- Turns a hand lever's swing into lift inside a hi-hat clutch: 5.08 mm up in 180°, with a stop 2° past each end.
- Datum: the lever's top face, on which the cam stands.
- It turns in an anodised 17 mm bore whose ceiling comes down to 15 mm above datum.
- A fixed radial pin, about 3.8 mm across, reaches inward to 6.1 mm from the axis. It passes from 9.8 mm above datum at the lowest setting to 4.6 mm at the highest.
- The tube's plain spigot, 9.42 mm across before chroming and 9.44 mm after, and 14 mm long, carries the cam.
- The lever's dog is part of a ring, 11.8 to 16.4 mm across and 5.5 mm high, with a flat 2.15 mm from the axis. It turns the cam and forms the upper stop.
- Loads: 300 N up, 14 N down, 4.8 N·m at a stop. Greased.
- 6,000 a year.

The load changes direction, so the pin runs in a square groove with two flanks, 4 mm wide with a 10.16 mm lead. A 300 N stroke puts about 1.6 GPa on the line of contact. The cam is therefore 16MnCr5, turned, milled, case-hardened and ground.

The outside is 16.93 mm across, for 0.07 mm of play. The groove's root lies 5.6 mm from the axis, 0.5 mm beyond the pin's tip. It is open at the foot for the lathe tool and ends above in a cross hole, the lower stop. A step 5.7 mm high, with its flat 2.05 mm from the axis, takes the dog.

Groove and step leave the foot open, and a press fit there would spread it against the bearing. The lowest 6.5 mm is therefore bored to 9.6 mm, clear of the spigot. Only the 9.4 mm bore above grips. The cam is 14.5 mm high, which leaves 0.5 mm under the ceiling.

CAD program (FreeCAD, mm):

```python
"""Cam. A sleeve with a square right-hand groove that ends in a cross hole, and a step at its foot for the lever's dog."""

import FreeCAD as App
import Part
from FreeCAD import Vector

PLAY = 0.07
FLUTES, CLICK = 13, 15
FOLLOWER_AT = 4.3
BORE_D = 17
LEAD, CAM_H, CAM_BORE = 10.16, 14.5, 9.4  # 5.08 of lift in half a turn
GROOVE_W = 4
GROOVE_ROOT = 5.6
SWING, OVERRUN = (FLUTES - 1) * CLICK, 2  # the stops lie a little past the first and the last click
HEAD_TURN = -CLICK
HEAD_GAP = 2.5
GROOVE_AT = HEAD_GAP + FOLLOWER_AT - HEAD_TURN * LEAD / 360
END_TURN = SWING / 2 + OVERRUN
END_AT = GROOVE_AT + END_TURN * LEAD / 360
DOG_X = 2.15
DOG_H = 5.5
STEP_X, STEP_H = DOG_X - 0.1, DOG_H + 0.2
FOOT_BORE, FOOT_H = 9.6, STEP_H + 0.8  # the cam's open foot clears the tube, which would spread it; only the closed ring above grips


def profile(*points):
    """A closed wire in the XZ plane from its (x, z) corners."""
    return Part.makePolygon([Vector(x, 0, z) for x, z in points + points[:1]])


def turned(*points):
    """A revolve about z from its (radius, z) corners."""
    return Part.Face(profile(*points)).revolve(Vector(0, 0, 0), Vector(0, 0, 1), 360)


r, bore, foot = (BORE_D - PLAY) / 2, CAM_BORE / 2, FOOT_BORE / 2
start = GROOVE_AT - LEAD
spiral = Part.makeHelix(LEAD, END_AT - start, GROOVE_ROOT)
spiral.Placement = App.Placement(Vector(0, 0, start), App.Rotation(Vector(0, 0, 1), 180))
section = profile(
    (-GROOVE_ROOT - GROOVE_W, start - GROOVE_W / 2),
    (-GROOVE_ROOT, start - GROOVE_W / 2),
    (-GROOVE_ROOT, start + GROOVE_W / 2),
    (-GROOVE_ROOT - GROOVE_W, start + GROOVE_W / 2),
)
groove = spiral.makePipeShell([section], True, True)
cross_hole = Part.makeCylinder(GROOVE_W / 2 + 0.02, BORE_D, Vector(-BORE_D, 0, END_AT), Vector(1, 0, 0))
cross_hole.rotate(Vector(0, 0, 0), Vector(0, 0, 1), END_TURN)
step = Part.makeBox(BORE_D, BORE_D, STEP_H, Vector(STEP_X, -BORE_D / 2, 0))

cam = (
    turned((foot + 0.2, 0), (r - 0.3, 0), (r, 0.3), (r, CAM_H - 0.5), (r - 0.5, CAM_H), (bore, CAM_H), (bore, FOOT_H), (foot, FOOT_H), (foot, 0.2))
    .cut(groove)
    .cut(cross_hole)
    .cut(step)
)

result = cam
Part.show(result)
```
